- Leads water poured by hand from a bowl on top of a floor cleaning robot, down through the dirty water tank, into the clean water tank.
- Datum: the clean tank's roof on the pipe's axis, z up.
- Four rubber seals for 40 mm pipe hold it, at z 0, 11, 251 and 293. The lowest reaches 8 mm down into the clean tank.
- The bowl's floor is at z 295.5. Water spilt in the bowl must run into the pipe, and a plug closes its mouth.
- Between the second and third seals, dirty water surrounds the pipe at 20 kPa below the air outside. None may reach the clean water.
- Detergent.
- Yearly need: 3,000.

The seals ask for a round, smooth 40 mm outside and ends that lead into them, so this is a length of standard PVC tube, sawn and chamfered at both ends. PVC stands detergent, and one piece through both tanks leaves no joint in the dirty water.

The wall is 2 mm, which leaves a 36 mm bore for pouring. The tank's vacuum leaves 20 kPa more inside the pipe than outside: 0.02 × 18 / 2 = 0.18 MPa in the wall, next to nothing. The wall is there to stay round under the seals.

The pipe is 305.5 mm long. Its top is level with the bowl's floor, so spilt water finds no rim to stand behind. Its foot goes 10 mm into the clean tank, 2 mm past the lowest seal, which is therefore gripped over its full depth.

The foot is pushed through three seals and the top into the fourth, and their bores are 39.1 mm. A square, sharp end would stand 0.45 mm over the rubber all round, and can cut it. So each end has a chamfer of 1 mm at 45 degrees outside, which brings its tip to 38 mm, 0.55 mm clear of the bore all round, and its burrs are taken off. At the foot the chamfer takes 1 of the 2 mm past the lowest seal, which keeps its full grip. At the top it takes the last 1 mm of the fourth seal's grip, and leaves a groove round the mouth that holds 0.06 ml, about a drop.

The part in CadQuery (millimetres):

```python
"""Filler pipe. Here z counts from the floor under the robot; the clean tank's roof, the brief's datum, lies at CLEAN_TOP, z 367."""

import cadquery as cq

SHEET = 3
ROOF = 677
LID_Z = ROOF - 7
LID_R = 7
TRAY_Z = 375
CLEAN_TOP = TRAY_Z - SHEET - 5
LID_FLOOR = LID_Z - LID_R - 0.5
FILLER_D = 40
FILLER = (CLEAN_TOP - 10, LID_FLOOR)
PIPE_WALL = 2
END_BEVEL = 1  # leads both ends into the seals, whose bore is 39.1


def pipe(d, low, top):
    return (
        cq.Workplane("XY", origin=(0, 0, low))
        .circle(d / 2)
        .extrude(top - low)
        .faces("<Z or >Z")
        .edges()
        .chamfer(END_BEVEL)  # the two outer rims
        .faces(">Z")
        .workplane()
        .hole(d - 2 * PIPE_WALL)
    )


result = pipe(FILLER_D, *FILLER)
```
